An awning arm is bolted to its shoulder support by two M12 bolts. The upper one is a pivot; moving the lower one tilts the arm. This part holds the lower bolt and is moved by a screw.

Datum: the lower bolt's axis at mid-setting.
- The bolt runs right through the support, which is 110 mm long.
- The part slides in a slot 24.4 mm high that runs the support's full length, from 17.5 mm behind the datum to 53 mm in front.
- The moving screw is M12 × 40. Its head bears 64 mm in front of the datum, and its axis is 13 mm from the support's arm-side face. A lock nut on it fills the slot's front 6.2 mm.
- Travel: 4.5 mm each way.
- The arm pushes the bolt backward with 8.6 kN.
- Once set, the bolt clamps the support's two end faces, and the part must not hinder that.
- Needed: 4,000 a year, for outdoor use.

8.6 kN has to pass from a crosswise bolt into a screw at one end of it. A plain block does this: 6061-T6 bar, 24 × 55 mm, sawn to length, drilled, tapped, tumbled and anodised.

It is 109 mm long, so it sleeves the bolt nearly all the way through the support and loads it in shear, not bending. The missing 0.5 mm at each end lets the bolt clamp the support and not the block. The bolt hole is 12.2 mm.

The front face is 42 mm from the bolt. At full forward travel it stands at 46.5 mm, just short of the lock nut. The M12 thread is 28 mm deep. With the block right back, 13.5 mm of screw is still engaged, a little over one diameter; right forward, the screw's tip stays 5.5 mm off the bottom. About 8 mm of metal is left between thread and bolt hole.

The part in CadQuery (millimetres):

```python
"""Pitch block. It sleeves the locking bolt right through the support, so that the bolt is in shear."""

import cadquery as cq

bolt_hole = 12.2
support_length = 110
block_w = 24
block_from = -13
block_to = 42
block_play = 0.5
block_tap = 28
pitch_screw_x = 13

part = (
    cq.Workplane("XY", origin=(0, 0, block_play - pitch_screw_x))
    .moveTo((block_from + block_to) / 2, 0)
    .rect(block_to - block_from, block_w)
    .moveTo(0, 0)
    .circle(bolt_hole / 2)
    .extrude(support_length - 2 * block_play)
)

tap = cq.Workplane("YZ", origin=(block_to, 0, 0)).circle(6).extrude(-block_tap)

result = part.cut(tap)
```
